In a robot's reach drive, a thin flexible disc is carried above a driving hub on three supports. Design the support; 450 are needed a year.

- Position: three on an 83 mm circle, 120° apart. An M5 screw passes down through disc and support into the hub's thread.
- Hub: flat top, Ø97 mm.
- Disc: a flat ring, Ø66 inside and Ø97 outside.
- Between hub and disc lies the foot of a stop dog, 5 mm thick, whose own screw heads reach 10 mm above the hub. Over the foot, another screw head and its washer hang 6 mm below the disc. That screw, with an Ø8.5 head on the same 83 mm circle, holds a Ø97 ring 1 mm above the disc, on a washer. The ring rocks between this disc and a second one 15.3 mm higher, because the driven shaft may stand up to 0.4 mm off the hub's axis. Nothing may touch.
- Torque: 30 N m peak in either direction, shared by the three. The joint must not slip or open, because the wrist has to come back within 0.2 mm.
- It works in air at 15 to 50 °C.

Height comes first. The dog's foot takes 5 mm and the hanging screw head 6 mm, so a length of 12 mm leaves 1 mm between them, and 2 mm over the dog's own screws.

That 1 mm holds only with the shafts in line. At 0.4 mm offset the ring tilts by 0.4 / 15.3, and the hanging head's outer edge, 41.5 + 4.25 = 45.75 mm from the axis, sinks 1.2 mm: a head of the usual 5 mm strikes the foot by 0.2 mm. So the ring's designer is asked to hang it on low-head screws, 3.5 mm high, which leaves 1.3 mm with this sleeve. A longer sleeve would clear the foot too, but the driven part above would have to be shortened to match.

The ring touches too. Over a sleeve its edge, 48 mm from the axis, sinks 48 x 0.4 / 15.3 = 1.3 mm, and it has only 1 mm above the disc. The second disc has the same 1 mm on either side. So the designers of the ring and of the driven part are asked to mill both faces of the ring, and the driven face above the second disc, 1 mm deeper, all but a pad at each washer. That leaves 0.7 mm. The sleeve suits the low-head screws and the deeper faces as it is, but the drive mustn't be built without them: at 0.4 mm offset it would touch.

The rest is a plain tube, turned from 304 stainless bar, tumbled and passivated. Steel is nearly three times as stiff as aluminium, which helps a drive that mustn't wind up.

Each sleeve takes 30 / (3 x 0.0415) = 241 N sideways at the disc. Over 12 mm that tips it with 2.9 N m. With Ø12 outside, a Ø5.5 bore and 0.3 mm chamfers, the end faces reach out to 5.7 mm radius. An M5 screw at about 5 kN then keeps them fully closed up to 5000 x (5.7² + 2.75²) / (4 x 5.7) = 8800 N mm, or 8.8 N m. Friction holds about 750 N against the 241.

Ø12 also stays inside the disc's ring and the hub's rim. Both ends are alike, so it fits either way up.

CAD program (build123d, mm):

```python
"""Coupling sleeve."""

from build123d import *

CLEAR = {3: 3.4, 4: 4.5, 5: 5.5, 6: 6.6, 8: 9}
SLEEVE_D = 12
SLEEVE_H = 12
UP = Rot(0, 0, 0)
BELOW = (Align.CENTER, Align.CENTER, Align.MAX)


def on(points, z=0, way=UP, frame=UP):
    """Places on a level face; their z points out of it."""
    return [frame * Pos(x, y, z) * way for x, y in points]


def drill(places, d, depth):
    with Locations(*places):
        Cylinder(d / 2, depth, align=BELOW, mode=Mode.SUBTRACT)


def section(*corners):
    """Half section of a turned piece, from corners (radius, z) or (radius, z, chamfer)."""
    points = []
    for k, corner in enumerate(corners):
        here = Vector(corner[:2])
        beside = [Vector(corners[(k + step) % len(corners)][:2]) for step in (-1, 1)]
        points += [here + (other - here).normalized() * corner[2] for other in beside] if corner[2:] else [here]
    return Plane.XZ * Face(Wire.make_polygon(points))


CENTRE = [(0, 0)]

with BuildPart() as sleeve:
    revolve(section((0, 0), (SLEEVE_D / 2, 0, 0.3), (SLEEVE_D / 2, SLEEVE_H, 0.3), (0, SLEEVE_H)))
    drill(on(CENTRE, SLEEVE_H), CLEAR[5], SLEEVE_H)

result = sleeve.part
```
